We need the top cross-member of a wafer-frame rack: it joins the two side walls and carries both folding handles. Take the middle of its underside as datum, in mm.

The walls' inner faces stand 131.25 to each side. Each has a rebate 2.3 deep with its ceiling 2.5 up, straight over 88 fore and aft. M4 screws come through the walls 28 either way of the middle, 6 up, and reach 8.2 past the inner face.

The handles are flat Us, 91 wide and 6 thick, with legs 7 wide. They turn on 3 x 16 spring pins, on axes 30 to each side and 7 up, and fold outward. The grip lies 48 to 56 from its axis, and a finger must get under it. Another rack stands on the plane 11 up, so nothing may rise above that.

The handles lift 240 N together. It is washed in water. Build 1,500 a year.

One constant section can do nearly everything here, so the bridge is extruded in 6063-T6, sawn, milled and anodised.

The section is 102 wide and 11 high: a 3.5 web, a 5 wide lip along each edge and two ribs 20 wide. Between lip and rib is a channel of 8, which gives each handle leg 0.5 a side. Each pin passes through lip and leg into the rib, so it works in double shear. The ribs also take the M4 threads, 10 deep.

The ribs are milled away over 30 where the grips lie, and a window of 30 x 72 there lets a finger under. That is the weakest place: 120 N x 69 = 8,300 N·mm on 1,780 mm⁴ gives about 33 MPa, which is low for this alloy.

At each end the web runs on as a tongue 2 long and 2.5 thick. It bears against the rebate's ceiling, carries the lift and levels the walls.

The model, in build123d:

```python
"""Bridge."""

from build123d import *

WIDTH = 286.5
HEIGHT = 200
SIDE_T = 12
INNER = WIDTH / 2 - SIDE_T
M4 = 4
M4_CORE = 3.3
BRIDGE_W, BRIDGE_T, LIP_W = 102, 11, 5
BRIDGE_Z = HEIGHT - BRIDGE_T
FLOOR_T, BRIDGE_R = 3.5, 0.5  # web under the ribs
BOSS_Y, BOSS_W, BRIDGE_SCREW_Z = 28, 20, 195
BRIDGE_THREAD, BRIDGE_DRILL = 10, 13
TONGUE_L, TONGUE_W, TONGUE_T, TONGUE_R = 2, 88, 2.5, 5  # each side hangs level on a tongue of the web
WINDOW_X, WINDOW_W = 77, 30
WINDOW_L, WINDOW_R = 72, 6  # finger opening in the web
HINGE_X, HINGE_Z = 30, 196
HANDLE_W = 91
LEG_W = 7
HINGE_PIN_D = 3
ON_FLOOR = (Align.CENTER, Align.CENTER, Align.MIN)


def bridge_section():
    """A web with two edge lips and two screw ribs."""
    with BuildSketch() as section:
        Rectangle(BRIDGE_W, FLOOR_T, align=ON_FLOOR[1:])
        with GridLocations(BRIDGE_W - LIP_W, 0, 2, 1):
            Rectangle(LIP_W, BRIDGE_T, align=ON_FLOOR[1:])
        with GridLocations(2 * BOSS_Y, 0, 2, 1):
            Rectangle(BOSS_W, BRIDGE_T, align=ON_FLOOR[1:])
        fillet(section.vertices(), BRIDGE_R)
    return section.sketch


with BuildPart() as bridge:
    with BuildSketch(Plane.YZ):
        add(bridge_section())
    extrude(amount=INNER, both=True)
    # Tongues
    with BuildSketch():
        Rectangle(2 * (INNER + TONGUE_L), TONGUE_W)
        with GridLocations(2 * (INNER + TONGUE_R), TONGUE_W, 2, 2):
            Circle(TONGUE_R, mode=Mode.SUBTRACT)
    extrude(amount=TONGUE_T)
    # The ribs are cut away where the grips lie, over finger windows
    with Locations((0, 0, FLOOR_T)), GridLocations(2 * WINDOW_X, 0, 2, 1):
        Box(WINDOW_W, HANDLE_W - LEG_W, BRIDGE_T, align=ON_FLOOR, mode=Mode.SUBTRACT)
    with BuildSketch(), GridLocations(2 * WINDOW_X, 0, 2, 1):
        RectangleRounded(WINDOW_W, WINDOW_L, WINDOW_R)
    extrude(amount=FLOOR_T, mode=Mode.SUBTRACT)
    with Locations(Plane.YZ.offset(INNER), Plane.YZ.offset(-INNER)):
        with Locations((0, BRIDGE_SCREW_Z - BRIDGE_Z)), GridLocations(2 * BOSS_Y, 0, 2, 1):
            Hole(M4 / 2, BRIDGE_THREAD)
            Hole(M4_CORE / 2, BRIDGE_DRILL)
    with Locations(Plane.XZ), Locations((0, HINGE_Z - BRIDGE_Z)), GridLocations(2 * HINGE_X, 0, 2, 1):
        Hole(HINGE_PIN_D / 2)

result = bridge.part
```
